To set a gripper's speed, a needle throttles air at the 1.5 mm mouth of a hole, turned by hand with a screwdriver and holding its setting at 0.6 MPa. Depths count from the housing's side face: a fixed bush with an M3 × 0.35 thread fills the first 4 mm, a 4 mm bore follows to 8.8 mm, the hole's mouth lies at 9.26 mm, and air enters the bore from the side from 7.45 mm on, so the seal must stay above that. It may never stand out of the face nor be screwed out from outside, but it can be put into the bush from within before the bush is fitted; 6,000 a year.

The needle is small, round and threaded, so it is turned in free-cutting brass and nickel plated.

Behind the M3 thread is a 3.9 mm land that cannot pass the bush. At that stop the slotted head is flush with the face, so the needle neither protrudes nor comes out.

The tip tapers from 1.9 to 1.0 mm over 1.5 mm and closes where it reaches 1.5 mm. From stop to seat is 0.89 mm, or two and a half turns of the fine thread. At the stop the tip has just left the hole.

The land carries a 2.2 × 1 mm O-ring in a groove with a 2.3 mm floor. Fully shut, that groove ends at 7.1 mm, above the side inlet. The ring seals, and its friction holds the setting. A 2.5 mm relief ends the thread before the land.

The model, in FreeCAD:

```python
"""Speed needle. z runs from the slotted end to the tip."""

import FreeCAD as App
import Part
from FreeCAD import Vector

M3_FINE = (3, 0.35, 2.65)
BORE = 20
NEEDLE_BORE = 4
NEEDLE_GROOVE = (2.3, 1.5)
GUIDE_L = 4
NEEDLE_LAND_D, NEEDLE_LAND_L, NEEDLE_CHAMFER = 3.9, 2.9, 0.15  # carries the seal
NEEDLE_RELIEF = (2.5, 1.1)
NEEDLE_STEM, NEEDLE_TIP, NEEDLE_TAPER_L, NEEDLE_L = 1.9, 1, 1.5, 9.2
NEEDLE_SLOT_W, NEEDLE_SLOT_DEPTH = 1, 0.7
NEEDLE_THREAD_L = GUIDE_L - NEEDLE_RELIEF[1]
NEEDLE_GROOVE_AT = GUIDE_L + (NEEDLE_LAND_L - NEEDLE_GROOVE[1]) / 2


def turned(points):
    """A closed half section (r, z), revolved about z."""
    corners = [Vector(r, 0, z) for r, z in points]
    section = Part.Face(Part.makePolygon(corners + corners[:1]))
    return section.revolve(Vector(0, 0, 0), Vector(0, 0, 1), 360)


def groove(floor, width, at, outer=BORE):
    """The ring that cuts a groove round a turned piece."""
    return turned([(floor / 2, at), (outer / 2, at), (outer / 2, at + width), (floor / 2, at + width)])


land, shank, stem, edge = NEEDLE_LAND_D / 2, M3_FINE[0] / 2, NEEDLE_STEM / 2, NEEDLE_CHAMFER
end = GUIDE_L + NEEDLE_LAND_L
needle = turned([(0, 0), (shank - edge, 0), (shank, edge), (shank, GUIDE_L), (land, GUIDE_L), (land, end - edge), (land - edge, end),
                 (stem, end), (stem, NEEDLE_L - NEEDLE_TAPER_L), (NEEDLE_TIP / 2, NEEDLE_L), (0, NEEDLE_L)])
needle = needle.cut(groove(*NEEDLE_GROOVE, NEEDLE_GROOVE_AT))
needle = needle.cut(groove(*NEEDLE_RELIEF, NEEDLE_THREAD_L))
slot = Part.makeBox(NEEDLE_BORE, NEEDLE_SLOT_W, NEEDLE_SLOT_DEPTH, Vector(-NEEDLE_BORE / 2, -NEEDLE_SLOT_W / 2, 0))
needle = needle.cut(slot)

result = needle
Part.show(result)
```
